Your part takes the drive from a small brushless motor to the first wheel of a servo's gear train. Heights are from the servo's base.

The motor's shaft is Ø1.2 mm and ends at 23.3 mm. From 21.3 mm upward it has a flat, 0.5 mm from the axis; below that it is round. The wheel has 31 teeth, module 0.3, 20° pressure angle, profile shift −0.3. Its face runs from 22.7 to 23.7 mm and its axis stands 5.88 mm from the motor's.

Torque is 14.1 mN·m at stall and 16.6 at the current limit, in both directions. Speed reaches 28,500 rpm. It runs in grease, inside a sealed case. The motor's bearings must not be hammered when the part goes on. We build 1,500 servos a year.

Twice 5.88 mm over module 0.3 gives 39.2 teeth in all, so beside the wheel's 31 there is room for 8. A shift of +0.4 reduces their undercut and, with the wheel's −0.3, gives the 5.88 mm exactly.

The teeth's root is Ø1.89 and the bore Ø1.23, which leaves 0.33 mm of wall. I don't trust that to a press fit. The hole is D-shaped, the flat carries the torque, and retaining compound in the 0.03 mm difference keeps the pinion on. It slides on by hand and stops where the flat ends.

At 16.6 mN·m the teeth take 16.6 / 1.2 = 14 N. Over the 1.0 mm face that is 46 MPa before the tooth's form, and about three times as much with it. Brass C360 bears that and cuts easily: turned and drilled, broached, then hobbed. The length of 2.4 mm gives 2.0 mm on the shaft and covers the wheel's whole face.

The model, in CadQuery:

```python
"""Motor pinion. Its underside is at z = 0, which is 21.3 mm above the servo's base."""

from math import acos, cos, degrees, pi, radians, sin, sqrt, tan
import cadquery as cq

LEAD_IN = 0.2
PRESSURE_ANGLE = 20
BACKLASH = 0.008
MODULE, TEETH, SHIFT = 0.3, 8, 0.4
LOW, HIGH = 21.3, 23.7
MOTOR_SHAFT = 1.2
SHAFT_FLAT, BOND_GAP = 0.5, 0.03  # from the axis to the flat that drives the pinion; room for retaining compound


def polar(radius, angle):
    return radius * cos(radians(angle)), radius * sin(radians(angle))


def involute(angle):
    return tan(angle) - angle


def half_tooth(radius):
    """Half the angle that a tooth spans at that radius, in degrees."""
    alpha, pitch = radians(PRESSURE_ANGLE), MODULE * TEETH / 2
    thickness = MODULE * (pi / 2 + 2 * SHIFT * tan(alpha)) - BACKLASH
    return degrees(thickness / (2 * pitch) + involute(alpha) - involute(acos(min(1, pitch * cos(alpha) / radius))))


def teeth_outline():
    """Involute teeth with rounded roots; the first tooth points along +X."""
    tip = MODULE * (TEETH / 2 + 1 + SHIFT)
    root = MODULE * (TEETH / 2 - 1.25 + SHIFT)
    step = 360 / TEETH
    foot = max(MODULE * TEETH / 2 * cos(radians(PRESSURE_ANGLE)), root + 0.25 * MODULE)
    middle = (foot + tip) / 2
    at_foot, at_middle, at_tip = [half_tooth(r) for r in (foot, middle, tip)]
    outline = cq.Workplane("XY").moveTo(*polar(foot, -at_foot))
    for k in range(TEETH):
        angle = k * step
        outline = (
            outline
            .threePointArc(polar(middle, angle - at_middle), polar(tip, angle - at_tip))
            .threePointArc(polar(tip, angle), polar(tip, angle + at_tip))
            .threePointArc(polar(middle, angle + at_middle), polar(foot, angle + at_foot))
            .threePointArc(polar(root, angle + step / 2), polar(foot, angle + step - at_foot))
        )
    return outline.close()


def d_hole_outline():
    """The motor pinion's hole, for the shaft's end with its flat."""
    radius, flat = (MOTOR_SHAFT + BOND_GAP) / 2, SHAFT_FLAT + BOND_GAP / 2
    half_flat = sqrt(radius**2 - flat**2)
    return cq.Workplane("XY").moveTo(flat, half_flat).threePointArc((-radius, 0), (flat, -half_flat)).close()


def lead_in(z, diameter, size=LEAD_IN):
    """A 45 degree chamfer at the mouth of a hole that runs down from z."""
    return cq.Workplane(obj=cq.Solid.makeCone(
        diameter / 2 + size, diameter / 2, size, pnt=cq.Vector(0, 0, z), dir=cq.Vector(0, 0, -1)
    ))


height = HIGH - LOW
result = (
    teeth_outline()
    .extrude(height)
    .cut(d_hole_outline().extrude(height))
    .cut(lead_in(height, 2 * SHAFT_FLAT))
)
```
